This part joins a robot's upper arm to its rolling forearm. Datum: the elbow axis, on the arm's centre plane.

It turns between cheeks 85 mm apart. On the right is a reducer: body 64 mm, output face 24 mm from the centre plane, pilot 50 mm, eight M4 on a 31 mm circle, and midway between two of them a 4 mm dowel, 20.5 mm from the axis. A 64 × 74 × 5 lip seal in this part runs on the reducer's body. On the left, a 40 × 52 × 7 bearing runs on a hollow journal.

The forearm's axis lies 20 mm above the datum, its rear face 131 mm ahead. From that face a 72 mm skirt reaches 11 mm back into this part. On that axis sits a drive cartridge: flange 74 mm, eight M3 on a 66 mm circle, seat 100 mm ahead, body 56 mm across and 65 mm long.

The two drives peak at 74 and 43 N m. A 10 mm wire bundle enters through the journal, loops, and leaves through the cartridge; hands must reach its plugs. Two 5 mm gauge pins set the joints' zero: one enters from the left cheek, 30 mm ahead of the datum and 46 mm above it, the other passes through the top into the forearm's skirt, 125 mm ahead. A 28 mm rubber stop pad is glued on top, 106 mm ahead. 1,500 a year.

The wires and the cartridge need one large room, so the elbow is cast in A356 round sand cores, with 4 mm walls, and then milled. It is 82 mm wide, which leaves 1.5 mm to each cheek.

On the right, a web that is 5 mm thick under the screws takes the reducer's output. A pilot 5 mm deep centres it before the dowel enters. On the left, the bearing's outer ring is pressed into the hub, and the journal slides out by hand.

The nose is 92 mm high. One 74 mm bore, 30 mm deep, centres both the cartridge's housing and its reducer on the roll axis. Eight M3 threads in its floor hold them.

An opening of about 95 × 41 mm in the top lets hands reach the plugs and clips. Small shelves cast inside carry the cable clip, the earth screw and the clip of the air union. The same opening and the nose support the core while the metal is poured.

The model, in build123d:

```python
"""Elbow."""

import math
from collections import namedtuple
from functools import cache
from build123d import *

UPPER_ARM = 260  # J2 to J3
J4_ABOVE, J4_SEAM = 20, 130  # from J3
MASTERING = {"J1": -60, "J2": 0, "J3": 0, "J4": 0, "J5": 115, "J6": 0}  # where a gauge pin passes from one link into the next
LEFT = (0, 1, 0)
RIGHT = (0, -1, 0)
UP = (0, 0, 1)
AHEAD = (1, 0, 0)
STOCK = 1.5  # on cast faces that are machined
PRESS = 0.02
DOWEL_PRESS = 0.01
SPOT = 1  # depth of the spot face under a screw that carries a joint
SEAM = 1  # running gap between two links
LEAD_IN = 0.5
PANEL_GAP = 0.7  # round a cover that lies flush
PITCH = {2.5: 0.45, 3: 0.5, 4: 0.7, 5: 0.8, 8: 1.25}
CLEARANCE = {2.5: 2.9, 3: 3.4, 4: 4.5, 5: 5.5, 8: 9}
HEAD = {2.5: 4.5, 3: 5.5, 4: 7, 5: 8.5, 8: 13}  # ISO 4762
Gear = namedtuple("Gear", "size ratio flange_d flange_t pcd screw body_d body_l out_d out_z out_pcd out_screw out_n cap_d cap_l shaft bore dowel dowel_r")
GEAR = {
    "J1": Gear(25, 80, 115, 9, 102, 4, 90, 13, 80, 21, 44, 5, 8, 70, 6, 31, 25, 6, 31),  # its wide output bearing takes 258 N m of tilt
    "J2": Gear(25, 100, 96, 6, 87, 4, 78, 27, 62, 35, 39, 5, 8, 70, 3.5, 12, 0, 6, 25),
    "J3": Gear(20, 80, 80, 6, 72, 3, 64, 24, 50, 30, 31, 4, 8, 56, 3.5, 12, 0, 4, 20.5),
    "J4": Gear(17, 80, 74, 6, 66, 3, 58, 17, 46, 23, 35, 4, 6, 50, 3, 24, 19, 4, 18.5),
    "J5": Gear(14, 100, 64, 5, 56, 3, 48, 13, 34, 18, 18, 3, 8, 42, 2.5, 6, 0, 3, 13.5),
    "J6": Gear(11, 50, 62, 6, 54, 3, 47, 9, 30, 12, 13, 3, 6, 44, 10, 5, 0, 3, 12.3),
}
GEAR_SCREWS = 8
PILOT = {joint: gear.out_z - gear.body_l - SEAM for joint, gear in GEAR.items()}
BEARING = {"J2": (50, 65, 7), "J3": (40, 52, 7), "J4": (25, 37, 7), "J5": (25, 37, 7)}
STOP_PAD_D = 28
GAUGE_D = 5
GAUGE_DEPTH = 5


def polar(r, angle, centre=(0, 0)):
    return centre[0] + r * math.cos(math.radians(angle)), centre[1] + r * math.sin(math.radians(angle))


def ring(pcd, count, first=0, centre=(0, 0)):
    return [polar(pcd / 2, first + 360 * k / count, centre) for k in range(count)]


def swung(at, angle, centre=(0, 0)):
    """A point beside a level joint, as the link that has turned through the angle sees it."""
    u, v = at[0] - centre[0], at[1] - centre[1]
    return polar(math.hypot(u, v), math.degrees(math.atan2(v, u)) + angle)


def dowel_at(joint, hand=1, turn=0):
    """The dowel between a link and its reducer's output stands midway between two screws."""
    return polar(GEAR[joint].dowel_r, turn + hand * 180 / GEAR[joint].out_n)


SHOULDER_GAP = 44.5  # half the room between the cheeks
SHOULDER_SEAM, SHOULDER_PLATE = -55, 53  # faces that carry the reducer and the trunnion
J2_FIRST_SCREW = 230
J3_AT = (0, UPPER_ARM)
ARM_HUB = 43
ARM_SEAM = 54
ARM_GAP = 42.5
J3_FIRST_SCREW = 180
J3_GAUGE = (-46, 290)
ELBOW_OUTLINE = [(0, 0, 56), (135, -176, -150), (160, -2, 24), (160, 42, 24), (20, -6, 72)]
ELBOW_CROWN = [(0, 0), (13, 0.9), (25, 3.8), (35, 9.2), (41, 16)]  # y, and how far the outline has drawn in there
ELBOW_HALF, ELBOW_WALL, NOSE_R = 41, 4, 46.5
J4_SEAT = 100
ELBOW_PANEL = [(-6, -12, 8), (72, -12, 8), (72, 12, 8), (-6, 12, 8)]
ELBOW_PANEL_SCREWS = [(-7, 0, 51), (73, 0, 60)]  # x, y, z of the boss
ELBOW_SIDE_HOLE = (96, 34)
J3_REAR_PAD = (106, 0, 64.5)
J4_GAUGE = 125  # on top of the nose
J4_LEADS_TURN = 45  # from the top toward the right
ELBOW_CLIP, ELBOW_EARTH = (-8, 13, -26), (12, -12, 35)
UNION_CLIP, UNION_SHELF_T = (-9, -9.5, 24), 4.5
FOREARM_LEFT = 40
FOREARM_RIGHT = -37
FOREARM_GAP = 32.5
WRIST_HALF = 31


def spot(out, u, v, w):
    """The point at w along the axis of out, and at u, v on the other two axes."""
    return Vector(w, u, v) if out[0] else Vector(u, w, v) if out[1] else Vector(u, v, w)


def arcs(outline, inset=0):
    """Start, middle and end of each arc of an outline."""
    normals = []
    for (u, v, r), (u2, v2, r2) in zip(outline, outline[1:] + outline[:1]):
        normals.append(math.degrees(math.atan2(v2 - v, u2 - u) - math.acos((r - r2) / math.hypot(u2 - u, v2 - v))))
    found = []
    for (u, v, r), first, last in zip(outline, normals[-1:] + normals, normals):
        sweep_angle = (last - first) % 360 if r > 0 else -((first - last) % 360)
        found.append([polar(r - inset, first + sweep_angle * part, (u, v)) for part in (0, 0.5, 1)])
    return found


def contour(outline, out, w, inset=0):
    points = [[spot(out, u, v, w) for u, v in arc] for arc in arcs(outline, inset)]
    edges = []
    for arc, following in zip(points, points[1:] + points[:1]):
        edges += [Edge.make_three_point_arc(*arc), Edge.make_line(arc[2], following[0])]
    return Wire(edges)


def slab(outline, levels, out=LEFT, ruled=False):
    """A solid lofted through one outline at several levels: (place along the axis, inset)."""
    return Solid.make_loft([contour(outline, out, w, inset) for w, inset in levels], ruled)


def prism(outline, low, high, out=LEFT, inset=0):
    return Solid.extrude(Face(contour(outline, out, low, inset)), spot(out, 0, 0, high - low))


def both_sides(levels, inset=0, narrower=0):
    squeeze = 1 - narrower / levels[-1][0]
    return [(side * w * squeeze, inset + i * squeeze) for side, half in ((-1, levels[:0:-1]), (1, levels)) for w, i in half]


def oblong(u0, u1, v0, v1, r):
    return [(u0 + r, v0 + r, r), (u1 - r, v0 + r, r), (u1 - r, v1 - r, r), (u0 + r, v1 - r, r)]


def rod(d, at, low, high, out=LEFT, top_d=None):
    plane = Plane(spot(out, *at, low), z_dir=spot(out, 0, 0, high - low))
    return Solid.make_cone(d / 2, top_d / 2, abs(high - low), plane) if top_d else Solid.make_cylinder(d / 2, abs(high - low), plane)


def block(x=(-400, 400), y=(-400, 400), z=(-400, 500)):
    return Solid.make_box(x[1] - x[0], y[1] - y[0], z[1] - z[0], Plane((x[0], y[0], z[0])))


def turned(profile):
    """A body of revolution about z, from (diameter, z) corners."""
    return Solid.revolve(Face(Wire.make_polygon([(d / 2, 0, z) for d, z in profile])), 360, Axis.Z)


ALONG_X = Rot(0, 90, 0)
Cut = namedtuple("Cut", "kind at out d depth length", defaults=(0, 0))
SPIGOT_ROOM = 19  # width of the face round a spigot
DRILL_POINT = math.tan(math.radians(20)) / 2  # length of a 140 degree point, in diameters
REAM_STOCK, REAM_ROOM, TAP_ROOM = 0.2, 1, 3  # on the diameter; under a reamer; pitches under a tap


def holes(kind, points, level, out, d, depth=0):
    return [Cut(kind, spot(out, u, v, level), out, d, depth) for u, v in points]


def dowel_hole(joint, level, out, depth, **clocking):
    at, d = [dowel_at(joint, **clocking)], GEAR[joint].dowel
    return holes("ream", at, level, out, d - DOWEL_PRESS, depth) + holes("sink", at, level, out, d)


def slot_corner(width):
    return min(width / 3, 10)


def cutter(cut):
    """The room that a feature takes."""
    d, depth = cut.d, cut.depth
    if cut.kind == "flats":
        return Plane(cut.at, AHEAD, cut.out).location * block((-d, d), (-d, d), (-depth, 1)).cut(block(y=(-d / 2, d / 2)))
    if cut.kind == "slot":
        return Plane(cut.at, AHEAD, cut.out).location * prism(oblong(-cut.length / 2, cut.length / 2, -d / 2, d / 2, slot_corner(d)), -depth, 2 * STOCK, UP)
    if cut.kind in ("face", "pocket", "spot"):
        side = [(d, 2 * STOCK), (d, -depth), (0, -depth)]
    elif cut.kind == "spigot":
        wide = d + 2 * SPIGOT_ROOM
        side = [(wide, STOCK), (wide, -depth), (d, -depth), (d, 0), (0, 0)]
    elif cut.kind in ("seat", "line"):
        side = [(d + 2 * LEAD_IN, 0), (d, -LEAD_IN), (d, -depth), (0, -depth)]
    elif cut.kind == "sink":
        side = [(d + 2 * LEAD_IN, 0), (0, -d / 2 - LEAD_IN)]
    elif cut.kind == "drill":
        side = [(d, STOCK), (d, -depth), (0, -depth - d * DRILL_POINT)]
    else:
        core, more = (round(d - REAM_STOCK, 1), REAM_ROOM) if cut.kind == "ream" else (d - PITCH[d], TAP_ROOM * PITCH[d])
        side = [(d, STOCK), (d, -depth), (core, -depth), (core, -depth - more), (0, -depth - more - core * DRILL_POINT)]
    return Plane(cut.at, z_dir=cut.out).location * turned([(0, side[0][1]), *side])


def machined(blank, cuts):
    with BuildPart() as piece:
        add(blank)
        for kind in ("face", "spigot", "flats", "slot", "pocket", "seat", "line", "spot", "drill", "ream", "tap", "sink"):
            if tools := [cutter(cut) for cut in cuts if cut.kind == kind]:
                add(tools, mode=Mode.SUBTRACT)
    return piece.part


Fork = namedtuple("Fork", "side face plate gap hub web first")
FORK = {
    "J2": Fork(-1, -SHOULDER_SEAM, SHOULDER_PLATE, SHOULDER_GAP, ARM_HUB, 8, J2_FIRST_SCREW),
    "J3": Fork(-1, ARM_SEAM, ARM_SEAM, ARM_GAP, ELBOW_HALF, 6, J3_FIRST_SCREW),
    "J5": Fork(1, FOREARM_LEFT, -FOREARM_RIGHT, FOREARM_GAP, WRIST_HALF - 1, 4, 22.5),
}
DATUM_BORE = 8  # reamed through each hub's web with the bearing's seat, and probed for the reducer's


def clamp_ring_size(joint):
    """Bore and outside of the ring under an output's screws."""
    gear = GEAR[joint]
    return [gear.out_pcd + side * (HEAD[gear.out_screw] + 0.5) for side in (-1, 1)]


def hub_cuts(joint):
    gear, fork, (_, outer, width) = GEAR[joint], FORK[joint], BEARING[joint]
    near, far, axis = (0, fork.side, 0), (0, -fork.side, 0), [(0, 0)]
    web = fork.face - gear.out_z
    return [
        *holes("pocket", axis, fork.side * fork.hub, near, gear.body_d + 2, fork.hub - web - PILOT[joint]),
        *holes("seat", axis, fork.side * (web + PILOT[joint]), near, gear.out_d, PILOT[joint]),
        *holes("drill", ring(gear.out_pcd, gear.out_n), fork.side * web, near, CLEARANCE[gear.out_screw], fork.web + 0.5),
        *dowel_hole(joint, fork.side * web, near, fork.web + 0.5, hand=fork.side),
        *holes("pocket", axis, fork.side * (web - fork.web), far, clamp_ring_size(joint)[1] + 0.6, SPOT),
        *holes("ream", axis, fork.side * (web - fork.web + SPOT), far, DATUM_BORE, fork.web + 3),
        *holes("pocket", axis, -fork.side * fork.hub, far, outer + 4, 0.5),
        *holes("seat", axis, -fork.side * (fork.hub - 0.5), far, outer - PRESS, width),
    ]


def hub_core(joint, reach):
    """Cores the hub for the reducer's body and for its output."""
    gear, fork = GEAR[joint], FORK[joint]
    floor, body, output = fork.face - gear.out_z + STOCK, gear.body_d - 1, gear.out_d - 2 * STOCK
    return Rot(-90 * fork.side, 0, 0) * turned([(0, floor), (output, floor), (output, floor + PILOT[joint]), (body, floor + PILOT[joint]), (body, reach), (0, reach)])


SEAL = {"J2": (78, 88, 5), "J3": (64, 74, 5)}  # lip seals that run on the reducers' bodies


@cache
def elbow_body(wall=0):
    return slab(ELBOW_OUTLINE, both_sides(ELBOW_CROWN, wall, wall))


def elbow_skin():
    with BuildPart() as skin:
        add(elbow_body())
        nose = [(0, -80), (190, -80), (190, 20), (2 * NOSE_R + 24, 85), (2 * NOSE_R + 2, J4_SEAM + STOCK), (0, J4_SEAM + STOCK)]
        add(Pos(0, 0, J4_ABOVE) * ALONG_X * turned(nose), mode=Mode.INTERSECT)
    return skin.part


ELBOW_GAUGE = swung(J3_GAUGE, MASTERING["J3"] - 90, J3_AT)


def elbow_cores():
    gear, fork = GEAR["J3"], FORK["J3"]
    web = gear.out_z - fork.face
    with BuildPart() as room:
        add(elbow_body(ELBOW_WALL))
        add(block(x=(J4_SEAT - 8, 300)), mode=Mode.SUBTRACT)
        add([rod(82, (0, 0), -50, web + fork.web, top_d=76), rod(83, (0, 0), ELBOW_HALF - 10, 50, top_d=89)], mode=Mode.SUBTRACT)
        add(prism(ELBOW_PANEL, 46, 80, UP, -PANEL_GAP))
        for (x, y, seat), way in zip(ELBOW_PANEL_SCREWS, (-1, 1)):
            add(prism([(x, y, 5), (x + 24 * way, y, 6)], seat - 9, seat + 3, UP), mode=Mode.SUBTRACT)
        for (x, y, shelf), wall, r in ((ELBOW_CLIP, ELBOW_HALF, 4.5), (ELBOW_EARTH, web, 5.5)):
            add(prism([(x, y, r), (x, wall, r + 1.5)], shelf - 6, shelf + SPOT * (wall < 0), UP), mode=Mode.SUBTRACT)
        x, y, shelf = UNION_CLIP
        add(prism([(x, y - 1, 4.2), (x, web, 5.5)], shelf - UNION_SHELF_T, shelf, UP), mode=Mode.SUBTRACT)
        add(rod(11, ELBOW_GAUGE, ELBOW_HALF - 10, ELBOW_HALF, top_d=13), mode=Mode.SUBTRACT)
        add(rod(BEARING["J3"][1] - 3, (0, 0), 20, 56))
        add([rod(59, (0, J4_ABOVE), J4_SEAT - 10, 110, AHEAD), rod(GEAR["J4"].flange_d - 2 * STOCK, (0, J4_ABOVE), J4_SEAT + STOCK, 146, AHEAD)])
        add(rod(11, polar(29.5, 90 + J4_LEADS_TURN, (0, J4_ABOVE)), J4_SEAT - 10, 110, AHEAD))  # lets the J4 motor's leads through
    return [room.part, hub_core("J3", 60)]


ELBOW_CUTS = [
    *hub_cuts("J3"),
    *holes("seat", [(0, 0)], -ELBOW_HALF, RIGHT, *SEAL["J3"][1:]),
    *holes("ream", [ELBOW_GAUGE], ELBOW_HALF, LEFT, GAUGE_D, GAUGE_DEPTH),
    *holes("tap", [ELBOW_SIDE_HOLE], ELBOW_HALF, LEFT, 4, 6),  # for the user's hose clip
    *holes("ream", [(J4_GAUGE, 0)], J4_ABOVE + NOSE_R, UP, GAUGE_D, 10.5),
    *holes("pocket", [J3_REAR_PAD[:2]], J3_REAR_PAD[2] + STOCK, UP, STOP_PAD_D + 1, STOCK),
    *holes("spot", [ELBOW_EARTH[:2]], ELBOW_EARTH[2] + SPOT, UP, 14, SPOT),
    *holes("tap", [ELBOW_EARTH[:2]], ELBOW_EARTH[2], UP, 4, 7.5),
    *holes("face", [(0, J4_ABOVE)], J4_SEAM, AHEAD, 110),
    *holes("seat", [(0, J4_ABOVE)], J4_SEAM, AHEAD, GEAR["J4"].flange_d, J4_SEAM - J4_SEAT),
    *[cut for x, y, seat in ELBOW_PANEL_SCREWS for cut in holes("pocket", [(x, y)], seat + 3, UP, 12, 3) + holes("tap", [(x, y)], seat, UP, 3, 10.5)],
]
ELBOW_DEEP_CUTS = [
    *holes("tap", ring(GEAR["J4"].pcd, GEAR_SCREWS, 22.5, (0, J4_ABOVE)), J4_SEAT, AHEAD, 3, 9.5),
    *holes("tap", [ELBOW_CLIP[:2]], ELBOW_CLIP[2], UP, 3, 7.5),
    *holes("tap", [UNION_CLIP[:2]], UNION_CLIP[2], UP, 3, UNION_SHELF_T + 1.5),
]
skin = elbow_skin()
cores = elbow_cores()
cuts = ELBOW_CUTS + ELBOW_DEEP_CUTS

with BuildPart() as blank:
    add(skin)
    for core in cores:
        add(core, mode=Mode.SUBTRACT)

result = machined(blank.part, cuts)
```
